Left wall of a machine's control console, 120 a year. Points are depth from the front face, then height above the ground, in mm.

The folded front and back end against this wall. Their outer faces run through (0, 15), (0, 760), (189, 1279), (228, 1300), (322, 1275), (168, 758), (168, 620), (385, 510) and (385, 15). A floor joins it at the bottom, and the door's catch is fixed inside at height 358.

The wall carries an emergency stop at (90, 720) and a reset button at (90, 660), both for 22 mm holes, and a 16 mm round connector at (105, 150). A 120 mm fan sits inside at (190, 330), with screws on a 105 mm square; it blows through a 114 mm ring round a 42 mm hub. A dust filter, 122 mm square and 10 mm thick, covers the same place outside and shares the fan's screws. Fingers must stay out (IP20). Someone may hit the stop button with 200 N.

The front and back hold the shape, so this wall can stay flat: one piece of 2 mm S235, laser-cut to their outline and welded along it. Its corners are rounded to follow their bends.

The stop button sits in the neck, where the wall is only 168 mm deep. A 200 N blow there would move the sheet by some 0.3 mm if its edges were held rigid, and by 0.6 mm if they could turn freely. Welded to sheets as thin as itself, it comes between the two, so it needs no rib.

Air passes through nine slots cut straight into the wall, which saves a separate guard. They're 7 mm wide, too narrow for a finger, with 4 mm bars between them. Together they open 5,760 mm², but some 860 mm² of that faces the fan's hub. The other 4,900 mm² is about 56% of the fan's own 8,800 mm².

The button holes are 22.4 mm and the connector's 16.2 mm, and the fan's screws pass through 4.5 mm holes.

The model, in CadQuery:

```python
"""Console left."""

import math
import cadquery as cq

CLEAR = {3: 3.4, 4: 4.5, 5: 5.5, 6: 6.6, 8: 9, 10: 11, 12: 13.5}
SOCKET_HOLE_D = 16.2
CONSOLE_D = 385
CONSOLE_T = 2
CONSOLE_FOOT = (40, 15)
PANEL_Z, PANEL_L, PANEL_LEAN = 760, 552, 20
PANEL_TOP = (
    PANEL_L * math.sin(math.radians(PANEL_LEAN)),
    PANEL_Z + PANEL_L * math.cos(math.radians(PANEL_LEAN)),
)
CONSOLE_FRONT = [(0, CONSOLE_FOOT[1]), (0, PANEL_Z), PANEL_TOP, (228, 1300), (322, 1275)]
CONSOLE_BACK = [CONSOLE_FRONT[-1], (168, 758), (168, 620), (CONSOLE_D, 510), (CONSOLE_D, CONSOLE_FOOT[1])]
PANEL_HOLE_D = 22
STOP_BUTTON_AT, SOURCE_SOCKET_AT, FAN_AT, FAN_HOLES = (90, 720), (105, 150), (190, 330), 105
RESET_AT = (90, 660)

CONSOLE_R = CONSOLE_T


def console_side():
    side = cq.Workplane("YZ").polyline(CONSOLE_FRONT + CONSOLE_BACK[1:]).close().extrude(CONSOLE_T)
    outer = CONSOLE_FRONT[1:-1] + [CONSOLE_BACK[3]]
    inner = CONSOLE_BACK[1:3]
    for corners, radius in ((outer, CONSOLE_R + CONSOLE_T), (inner, CONSOLE_R)):
        for y, z in corners:
            corner = cq.selectors.NearestToPointSelector((CONSOLE_T / 2, y, z))
            side = side.edges("|X").edges(corner).fillet(radius)
    return side


def grille(centre):
    bars = cq.Workplane("YZ")
    for k in range(-4, 5):
        length = round(2 * math.sqrt(55 ** 2 - (11 * k) ** 2))
        bars = bars.pushPoints([(centre[0], centre[1] + 11 * k)]).slot2D(length, 7)
    return bars.extrude(CONSOLE_T)


buttons = cq.Workplane("YZ").pushPoints([STOP_BUTTON_AT, RESET_AT]).circle((PANEL_HOLE_D + 0.4) / 2).extrude(CONSOLE_T)
socket = cq.Workplane("YZ").pushPoints([SOURCE_SOCKET_AT]).circle(SOCKET_HOLE_D / 2).extrude(CONSOLE_T)
fan_screws = (
    cq.Workplane("YZ")
    .center(*FAN_AT)
    .rarray(FAN_HOLES, FAN_HOLES, 2, 2)
    .circle(CLEAR[4] / 2)
    .extrude(CONSOLE_T)
)

result = console_side().cut(buttons).cut(socket).cut(fan_screws).cut(grille(FAN_AT))
```
